Each robot has two small gearmotors lying in open cradles, and we build 200 robots a year, so 400 of these are needed. The piece holds a motor down and stops it from sliding back out of the axle that it drives.

Heights are from the motor's axis, and lengths from its rear end towards the shaft. The motor's upper flat is at 5 mm. A rubber pad, 8 across and 2 thick, goes on that flat at length 11. Two posts stand there, 9.5 either side of the axis, with tops at 6.6 and pilot holes of 1.7 for 2.2 mm thread-forming screws. On the rear end a bearing boss, 4.8 across, stands out by 1; the terminals lie at axis height, 4 to either side, and must stay clear.

The motor weighs 10 g and gets knocked about.

Between the flat at 5 and the post tops at 6.6 there is 1.6 mm for a pad of 2. A flat plate screwed down on the posts therefore squeezes the pad by 0.4, or 20%. That sets the hold by geometry, whatever the screws' torque.

The plate is 2.4 thick and 6.4 wide between its two screws, with a 9 mm round in the middle to back the pad. From there an arm runs to the motor's rear end and turns down into a tab, 6 wide and 1.6 thick. The tab stops 2.8 above the axis: it covers the top 2.2 of the motor's end, passes the bearing boss by 0.4 and stays above the terminals. Its tip is chamfered so that it finds its way behind the motor.

It prints solid in PETG, on its back with the tab up, without support.

The model, in CadQuery:

```python
"""Motor clamp. Screwed down on its bosses, it squeezes a rubber pad by 20% onto the motor's flat; its tab stands behind the motor's end.

z = 0 is the plate's underside, 6.6 above the motor's axis; x = 0 is the pad's middle, at length 11, and x runs towards the shaft."""

import cadquery as cq

small_boss_d = 6
small_clear = 2.4
lead_in = 0.4
tube_d = 6
tube_rise = 4.3
sprocket_r = 11.6
stretch = 0.55  # of the robot's track, whose sizes set front_z, the height of the motor's axis above the ground
front_band_r = sprocket_r - stretch
front_z = tube_d / 2 + tube_rise + front_band_r
wall_t = 1.6
motor_x = 32
motor_h = 10
motor_l = 24
clamp_x, clamp_span, clamp_t = 19, 19, 2.4
motor_pad_d, motor_pad_t, motor_pad_squeeze = 8, 2, 0.4
clamp_z = front_z + motor_h / 2 + motor_pad_t - motor_pad_squeeze

end_x, reach = motor_x - motor_l - clamp_x, clamp_z - front_z - 2.8
clamp = (
    cq.Workplane("XY")
    .slot2D(clamp_span + small_boss_d + 0.4, small_boss_d + 0.4, 90)
    .extrude(clamp_t)
    .union(cq.Workplane("XY").circle(motor_pad_d / 2 + 0.5).extrude(clamp_t))
    .union(
        cq.Workplane("XY", origin=(end_x - wall_t, 0, 0))
        .box(wall_t - end_x, small_boss_d, clamp_t, centered=(False, True, False))
    )
    .cut(
        cq.Workplane("XY")
        .rarray(1, clamp_span, 1, 2)
        .circle(small_clear / 2)
        .extrude(clamp_t)
    )
)
tab = (
    cq.Workplane("XZ")
    .polyline([(end_x, 0), (end_x - wall_t, 0), (end_x - wall_t, -reach), (end_x - lead_in, -reach), (end_x, lead_in - reach)])
    .close()
    .extrude(small_boss_d / 2, both=True)
)

result = clamp.union(tab)
```
